- Closes the top of a round cleaning robot; carries lid, latch and start button. Visible; 60,000 a year.
- Datum: body centre, floor z = 0, front −y; mm.
- Chassis: screws rise through posts at (±52, −124), (±112, −62), (±103, 110), tops z 60. Rear wall, y > 7: radius 160 to 161.6, top z 63.5.
- Bumper cap, y < 2: rides at z 76 from radius 151 outward; keep inside radius 155 below it.
- Container 190 x 96.5, corners 12, y −22 to 74.5, lifts out. Drips must land inside a tray rim 194.6 x 101.1, top z 65.8.
- Lid: Ø292, underside z 75.2; Ø4 hinge pins at y −97, z 72.5; arms 20 wide at x ±86. Snap-in latch 12 x 7 at (0, 135), finger-pressed.
- Front frame on z 74: screws at (±66.5, −92.3), (±105.5, −92.3), (±22, −136).
- Button Ø32 at (0, −88); board screws at (±24, −88), z 65.7.

Most neighbours meet this part at different heights, so I build it round one flat deck, z 71.8 to 74, and let everything else rise or hang from it. PC-ABS is tough and takes the silver paint. The shell parts at its lower edge, and all bosses point down.

- In front a low ledge at z 75.6 carries the bumper's cap, and its wall stays at radius 153 so that the bumper can move. Behind, a rounded shoulder runs out flush with the chassis at radius 161.6. A lip inside the chassis wall centres it.
- A collar round the container hangs to z 63.5, 2.3 mm below the tray's rim and inside it, so drips can't run outward.
- The hinge saddles are open at the top: the lid's pins drop in, and the front frame closes them.
- The broad rear deck takes the push on the latch, so ribs 1.6 mm thick stiffen it from below.
- The two rear screw posts stand under the painted shoulder, outside the lid. Their holes run on to z 74.3 and leave 2.6 mm of plastic above them, as thick as the shoulder itself. Holes that stop at z 71.8, like those of the other four, would leave 5.1 mm there, and a sink mark would show.

The part in CadQuery (millimetres):

```python
"""Top shell."""

from math import asin, cos, hypot, radians, tan
import cadquery as cq

TOP_R = 146
STRIPE_REAR = -88
BUTTON_D = 32
SEAM = 63.5
REAR_START = 7
WALL, DRAFT, RIB_DRAFT = 2, 1, 0.6
PILOT, CLEAR, BOSS = 2.3, 3.2, 6  # for 2.9 mm thread-forming screws
PILOT_S = 1.85
BOSS_S = 4.6
DECK = 71.8
DECK_TOP = 74
PANEL = 77.5
POST_TOP = 60
SHOULDER = 74.3  # underside of the shoulder over the two rear posts


def both(*points):
    """All points on the right, then their mirror images on the left."""
    return [(side * x, y) for side in (1, -1) for x, y in points]


TANK = (-95, 95, -22, 74.5)
TRAY_TOP = 65.8
SHELL_SCREWS = both((52, -124), (112, -62), (103, 110))
HINGE_X = 86
HINGE_Y = -97
HINGE_Z = 72.5
HINGE_W = 20
LATCH_Y = 135
LATCH_SEAT = 73.4
FRAME_SCREWS, FRAME_SEAT = both((HINGE_X - 19.5, -92.3), (HINGE_X + 19.5, -92.3), (22, -136)), 68.5
KEY_BOARD_Z = 64.5
KEY_BOARD_T = 1.2
KEY_SCREW_X = 24


def level(z):
    return cq.Workplane("XY", origin=(0, 0, z))


def outline(*points):
    """A polygon; a third number rounds that corner."""
    sketch = cq.Sketch().polygon([p[:2] for p in points + points[:1]])
    for x, y, r in (p for p in points if len(p) == 3):
        sketch = sketch.reset().vertices(cq.selectors.NearestToPointSelector((x, y, 0))).fillet(r)
    return sketch.reset()


def turned(*profile, at=((0, 0),)):
    """Revolves a profile of (radius, z) about z, with a copy at each point."""
    solid = cq.Workplane("XZ").placeSketch(outline(*profile)).revolve(360, (0, 0, 0), (0, 1, 0)).val()
    return cq.Workplane("XY").pushPoints(list(at)).eachpoint(lambda loc: solid.moved(loc))


def posts(points, top, base, d=BOSS):
    foot = d / 2 + (base - top) * tan(radians(RIB_DRAFT))
    return turned((0, top), (d / 2, top), (foot, base), (0, base), at=points)


def pilots(points, mouth, end, d=PILOT):
    """Cored holes with a lead-in."""
    r = d / 2
    return turned((0, mouth), (r + 0.35, mouth), (r, mouth + 0.35), (r - (end - mouth) * 0.0095, end), (0, end), at=points)


def across(*profile, half=200):
    """A profile of (y, z) extruded across the robot."""
    return cq.Workplane("YZ").placeSketch(outline(*profile)).extrude(half, both=True)


def tank(by, z0, z1):
    """The container's outline, grown, tapering from z0 to z1."""
    x0, x1, y0, y1 = TANK
    sketch = cq.Sketch().rect(x1 - x0 + 2 * by, y1 - y0 + 2 * by).vertices().fillet(12 + by).reset()
    return (
        cq.Workplane("XY", origin=((x0 + x1) / 2, (y0 + y1) / 2, z0))
        .placeSketch(sketch)
        .extrude(z1 - z0, taper=DRAFT)
    )


rear_half = across((REAR_START, 55), (200, 55), (200, 78), (REAR_START + 0.25, 78, 3.5))
rear_room = across((REAR_START + WALL, 55), (200, 55), (200, 78), (REAR_START + WALL + 0.4, 78))
key_screws = both((KEY_SCREW_X, STRIPE_REAR))
front_screws = [s for s in SHELL_SCREWS if hypot(*s) < TOP_R]
rear_screws = [s for s in SHELL_SCREWS if hypot(*s) > TOP_R]

# A low ledge under the bumper's cap in front, a rounded shoulder behind
ledge = turned((0, SEAM), (153.2, SEAM), (153, 75.6), (0, 75.6))
shoulder = turned(
    (0, SEAM), (161.6, SEAM), (161.57, SEAM + 1.7), (157.6, 75.2, 5), (148.4, PANEL), (0, PANEL)
).intersect(rear_half)
lip = turned((158, 61), (159.6, 61), (159.8, SEAM), (158, SEAM)).intersect(
    cq.Workplane("XY", origin=(0, 106, 60)).rect(400, 188).extrude(5)
)
room = turned(
    (149.2, 60), (158.5, 60), (158.45, 64.5), (155.6, 73.2, 3), (149.4, 74.6)
).intersect(rear_room)
body = (
    ledge.union(shoulder)
    .union(lip)
    .cut(turned((0, DECK_TOP), (TOP_R + 0.8, DECK_TOP), (TOP_R + 0.9, 80), (0, 80)))
    .cut(turned((0, 60), (151, 60), (150.8, 73.4), (148.9, 73.4), (148.8, DECK), (0, DECK)))
    .cut(room)
)

# Collar round the container, ribs, hinge saddles and bosses
rib_h = DECK + 1 - (TRAY_TOP + 0.4)
rib_y0 = TANK[3] + 1.5
ribs = (
    level(DECK + 1)
    .pushPoints(both((35, (rib_y0 + 150) / 2), (58, (rib_y0 + 150) / 2), (81, (rib_y0 + 150) / 2)))
    .rect(1.6, 150 - rib_y0)
    .extrude(-rib_h, taper=RIB_DRAFT)
    .union(level(DECK + 1).pushPoints(both((77.5, 100))).rect(85, 1.6).extrude(-rib_h, taper=RIB_DRAFT))
    .intersect(level(DECK + 1).circle(297 / 2).extrude(-rib_h, taper=RIB_DRAFT))
)
saddles = (
    level(DECK + 1)
    .pushPoints(both((HINGE_X, HINGE_Y - 1.6)))
    .rect(HINGE_W + 12.6, 12)
    .extrude(68.6 - (DECK + 1), taper=DRAFT)
)
body = (
    body.union(tank(2.2, DECK + 1, SEAM))
    .union(saddles)
    .union(posts(front_screws, POST_TOP, DECK + 1))
    .union(posts(rear_screws, POST_TOP, 75.2))
    .union(ribs)
    .union(posts(key_screws, KEY_BOARD_Z + KEY_BOARD_T, DECK + 1, BOSS_S))
    .union(posts(FRAME_SCREWS, FRAME_SEAT - WALL, DECK + 1, 10))
)

# Openings for the container, hinges, button and latch
flare = 2 * (DECK_TOP + 1 - 68) * tan(radians(DRAFT))
hinge_pockets = (
    level(DECK_TOP + 1)
    .pushPoints(both((HINGE_X, HINGE_Y + 13.7)))
    .rect(HINGE_W + 0.6 + flare, 38.6 + flare)
    .extrude(68 - (DECK_TOP + 1), taper=DRAFT)
)
latch_seat = (
    cq.Workplane("XY", origin=(0, LATCH_Y, LATCH_SEAT))
    .rect(15, 9.6)
    .extrude(DECK_TOP + 1 - LATCH_SEAT)
    .edges("|Z")
    .fillet(1)
)
body = (
    body.cut(tank(0.9, DECK_TOP + 1, 60))
    .cut(hinge_pockets)
    .cut(level(70).center(0, STRIPE_REAR).circle((BUTTON_D + 0.7) / 2).extrude(5))
    .cut(level(DECK - 1).center(0, LATCH_Y).rect(12.2, 7.2).extrude(DECK_TOP + 1 - (DECK - 1)))
    .cut(latch_seat)
)

# Grooves for the hinge pins, a little wider at the top
pin_z, pin_r, mouth_z, mouth_r = HINGE_Z + 0.1, 2.15, 77, 2.25
lean = asin((mouth_r - pin_r) / (mouth_z - pin_z))
c, s = cos(lean), (mouth_r - pin_r) / (mouth_z - pin_z)
groove = (
    cq.Workplane("YZ")
    .moveTo(HINGE_Y - pin_r * c, pin_z - pin_r * s)
    .threePointArc((HINGE_Y, pin_z - pin_r), (HINGE_Y + pin_r * c, pin_z - pin_r * s))
    .lineTo(HINGE_Y + mouth_r * c, mouth_z - mouth_r * s)
    .lineTo(HINGE_Y - mouth_r * c, mouth_z - mouth_r * s)
    .close()
    .extrude(HINGE_W / 2 + 4.3, both=True)
)
body = body.cut(groove.translate((HINGE_X, 0, 0))).cut(groove.translate((-HINGE_X, 0, 0)))

# The rear posts' holes run on to the shoulder's skin, so that no sink mark shows in the paint
result = (
    body.cut(pilots(front_screws, POST_TOP, DECK))
    .cut(pilots(rear_screws, POST_TOP, SHOULDER))
    .cut(pilots(key_screws, KEY_BOARD_Z + KEY_BOARD_T, DECK + 0.5, PILOT_S))
    .cut(
        turned(
            (0, 66), (CLEAR / 2, 66), (CLEAR / 2, FRAME_SEAT), (3.25, FRAME_SEAT), (3.35, 75), (0, 75),
            at=FRAME_SCREWS,
        )
    )
)
```
